Two of these a year form the fork between elbow and wrist of a rover's arm, in dust. From the wrist's axis, in mm with x along the forearm, the elbow's axis is at (312.6, −56.6), where a barrel has a 44 mm spigot and six M5 screws on a 57 mm circle, the first 6° above x; the wrist has a 20×32×7 bearing with a 1.5 mm flange on the inner side. M5 tie rods meet the plate at (105, 19), (180, −19) and (262, 8), and a motor's mount stands on its outside, drawn on by M4 screws at (68.8, ±20.5) and placed by 4 mm dowels at (68.8, ±12) whose distance scatters. Cable ties hold leads at the upper edge near x 142 and at (291, −3). The pair bears 35 N m at x 150.

Gears mesh between the wrist and the motor's mount, so position matters more than strength. The plate is laser-cut from 6.35 mm aluminium. The bearing's seat and the dowels' holes are then cut on the mill in one set-up.

The thickness suits the bearing, whose outer ring sits 5.5 mm deep, and gives the mount's M4 screws six millimetres of thread. One dowel has a round hole. The other has a slot 1 mm longer than wide, which takes up the scatter and still stops the mount from turning.

The beam is 56 mm high and widens to a 42 mm radius round the elbow. Two slots 18 mm wide lighten it, and the first also lets a cable tie round the upper edge. Across that slot each plate has a section modulus of 3.08 cm³, so 17.5 N m makes only 5.7 MPa. A 7 mm hole near the elbow takes the other tie.

The part in CadQuery (millimetres):

```python
"""Forearm plate. The origin is on the elbow's axis; the beam's x, which counts from the wrist, points 6 degrees below the program's."""

from math import acos, atan2, cos, degrees, hypot, radians, sin
import cadquery as cq


def polar(length, angle, start=(0, 0)):
    return (start[0] + length * cos(radians(angle)), start[1] + length * sin(radians(angle)))


def ring(diameter, count, first=0):
    return [polar(diameter / 2, first + k * 360 / count) for k in range(count)]


THICK = 6.35
HEAVY = 9.53
CLEAR = {3: 3.4, 4: 4.5, 5: 5.5, 6: 6.6, 8: 9}
BEARINGS = {"6001": (12, 28, 8), "6003": (17, 35, 10), "6004": (20, 42, 12), "6203": (17, 40, 12), "7201": (12, 32, 10), "F6804": (20, 32, 7)}
SLIP = 0.02  # added to a hole or slot that slides over a dowel
PRESS = 0.02  # off a hole that takes a dowel, a bush or a bearing's outer ring
PILOT_PLAY = 0.2  # added to a laser-cut hole that takes a spigot
FOREARM = (-305, 89)
ARM_BOSS = 42
BEAM = 28
BEAM_SLOPE = -6
ELBOW_BARREL = ("6003", 44, 68, 57, 25, 17)
FORE_STANDOFFS = [(105, 19), (180, -19), (262, 8)]  # along and across the beam, from the wrist
FORE_SLOTS = [((95, -2), (150, -2), 18), ((175, 2), (228, 2), 18)]
WRIST_PLATE_AT = 64
WRIST_PLATE_SCREWS = (-20.5, 20.5)
WRIST_PLATE_DOWELS = (-12, 12)
WRIST_DOWEL = (4, 12, 7.5)  # diameter, length, and depth of the hole in the motor plate
DOWEL_SLOT = 1  # longer than wide: it takes up the scatter of two dowels' distance
NECK_SLOPE = 135
NECK_TIE = (50, 28)
NECK_HOLE = 7


def wrap(*circles):
    """The outline of a band laid anticlockwise round circles (x, y, r); a negative r is a hollow."""
    after = circles[1:] + circles[:1]
    normals = [degrees(atan2(b[1] - a[1], b[0] - a[0]) - acos((a[2] - b[2]) / hypot(b[0] - a[0], b[1] - a[1]))) for a, b in zip(circles, after)]
    outline = cq.Workplane("XY")
    for k, here in enumerate(circles):
        start, end, r = normals[k - 1], normals[k], here[2]
        sweep = (end - start) % 360 if r > 0 else -((start - end) % 360)
        first = polar(r, start, here)
        outline = outline.lineTo(*first) if k else outline.moveTo(*first)
        outline = outline.threePointArc(polar(r, start + sweep / 2, here), polar(r, end, here))
    return outline.close()


def holes(body, points, diameter):
    return body.pushPoints(points).circle(diameter / 2).cutBlind(THICK)


def slots(body, rows):
    for a, b, width in rows:
        dx, dy = b[0] - a[0], b[1] - a[1]
        middle = ((a[0] + b[0]) / 2, (a[1] + b[1]) / 2)
        body = body.pushPoints([middle]).slot2D(hypot(dx, dy) + width, width, degrees(atan2(dy, dx))).cutBlind(THICK)
    return body


def on_beam(x, y):
    """A spot along and across the forearm's beam, seen from the elbow."""
    return polar(y, BEAM_SLOPE + 90, polar(x, BEAM_SLOPE, FOREARM))


def dowel_holes(body, lower, upper, dowel):
    """The upper dowel places a side plate; the lower one, in a slot that points at the other, only keeps it from turning."""
    width, slope = dowel[0] + SLIP, degrees(atan2(upper[1] - lower[1], upper[0] - lower[0]))
    body = holes(body, [upper], width)
    return slots(body, [(polar(-DOWEL_SLOT / 2, slope, lower), polar(DOWEL_SLOT / 2, slope, lower), width)])


def wrist_plate_holes(heights):
    return [on_beam(WRIST_PLATE_AT + HEAVY / 2, z) for z in heights]


def on_neck(x, y):
    """A spot along and across the forearm's neck, seen from the elbow."""
    return polar(y, NECK_SLOPE - 90, polar(x, NECK_SLOPE))


def forearm_screws():
    return ring(ELBOW_BARREL[3], 6) + [on_beam(*spot) for spot in FORE_STANDOFFS]


part = wrap((0, 0, ARM_BOSS), (*on_beam(260, BEAM - 45), 45), (*FOREARM, BEAM), (*on_beam(258, -BEAM - 10), -10)).extrude(THICK)
part = holes(part, [(0, 0)], ELBOW_BARREL[1] + PILOT_PLAY)
part = holes(part, [FOREARM], BEARINGS["F6804"][1] - PRESS)
part = holes(part, forearm_screws(), CLEAR[5])
part = holes(part, wrist_plate_holes(WRIST_PLATE_SCREWS), 4)
part = dowel_holes(part, *wrist_plate_holes(WRIST_PLATE_DOWELS), WRIST_DOWEL)
part = holes(part, [on_neck(*NECK_TIE)], NECK_HOLE)
part = slots(part, [(on_beam(*a), on_beam(*b), width) for a, b, width in FORE_SLOTS])

result = part
```
